- One of two halves that join a drone's leg tube to its skid tube.
- Datum: the skid's axis under the leg; x along the skid, y up the leg. Both axes lie in the plane where the halves meet.
- Skid tube: 18 mm outside, running through, with cross holes at x ±23.
- Leg tube: 25 x 22 mm, its end at y 12, with cross holes at y 20 and 35.
- Cross holes are 4.2 mm, square to the joint plane, for binding screws with a 4 mm shank.
- A 3 g landing at 13.4 kg, payload included, pushes each of the two skids up with 197 N, 15.5° off the leg's axis.
- Grass, mud and stones.
- 2,000 a year; a worn skid must be replaceable.

Two thousand a year justify a mould, and a half that is symmetrical about the leg fits both sides, so one cavity makes every piece. Glass-filled nylon is stiff enough and takes knocks.

- The leg's end stands on a 1 mm shoulder. Both halves together offer 75 mm², and 190 N along the leg presses there with 2.5 MPa. The screws need not carry the landing.
- The leg is held over 35 mm and the skid over 66 mm, with 2.5 mm walls.
- A flat gusset fills each corner between the tubes, where the skid tries to rock.
- Each half stops 0.2 mm short of the joint plane. The screws therefore squeeze the tubes before the halves touch.
- Small flats on the round outside seat the screw heads.
- Undoing four screws frees both tubes.
- The three open ends have 1° of draft, narrowing away from the joint plane. Square to it, and up to 15 mm deep, they would drag in the mould. The draft takes at most 0.26 mm off an end, at the crown of the leg's.

The model, in CadQuery:

```python
"""Tee half. X runs along the skid and Y up the leg; two halves clamp both tubes."""

import cadquery as cq

LEG_D = 25
SKID_D = 18
TEE_WALL, TEE_L, TEE_H, TEE_STOP, TEE_GAP, GUSSET = 2.5, 66, 47, 12, 0.4, (30, 44)
SKID_BOLTS, LEG_BOLTS, BOLT_HOLE = (-23, 23), (20, 35), 4.2
DRAFT = 1  # of the open ends, away from the joint plane

skid, leg = SKID_D / 2, LEG_D / 2
bolts = [(x, 0, skid + TEE_WALL) for x in SKID_BOLTS] + [(0, y, leg + TEE_WALL) for y in LEG_BOLTS]

skid_tube = cq.Workplane("YZ").circle(skid + TEE_WALL).extrude(TEE_L / 2, both=True)
leg_tube = (
    cq.Workplane("XY")
    .polyline([(0, 0), (skid + 1, 0), (leg + TEE_WALL, TEE_STOP - 1), (leg + TEE_WALL, TEE_H), (0, TEE_H)])
    .close()
    .revolve(360, (0, 0, 0), (0, 1, 0))
)
gusset = (
    cq.Workplane("XY")
    .polyline([(-GUSSET[0], skid + 1), (GUSSET[0], skid + 1), (leg + 1.5, GUSSET[1]), (-leg - 1.5, GUSSET[1])])
    .close()
    .extrude(TEE_WALL)
)
bosses = (
    cq.Workplane("XY")
    .pushPoints(bolts)
    .cylinder(1.5, 3.6, centered=(True, True, False))
    .translate((0, 0, -1.5))
)

skid_bore = cq.Workplane("YZ").circle(skid).extrude(TEE_L / 2, both=True)
leg_bore = (
    cq.Workplane("XY")
    .polyline([(0, 0), (skid - 1.5, 0), (leg - 1, TEE_STOP), (leg, TEE_STOP), (leg, TEE_H), (0, TEE_H)])
    .close()
    .revolve(360, (0, 0, 0), (0, 1, 0))
)
# keeps the half above the gap, and drafts its open ends
half = (
    cq.Workplane("XY")
    .workplane(offset=TEE_GAP / 2)
    .rect(TEE_L, 2 * TEE_H)
    .extrude(leg + TEE_WALL, taper=DRAFT)
)
holes = cq.Workplane("XY").pushPoints(bolts).cylinder(LEG_D, BOLT_HOLE / 2)

result = (
    skid_tube.union(leg_tube)
    .union(gusset)
    .union(bosses)
    .cut(skid_bore)
    .cut(leg_bore)
    .intersect(half)
    .cut(holes)
)
```
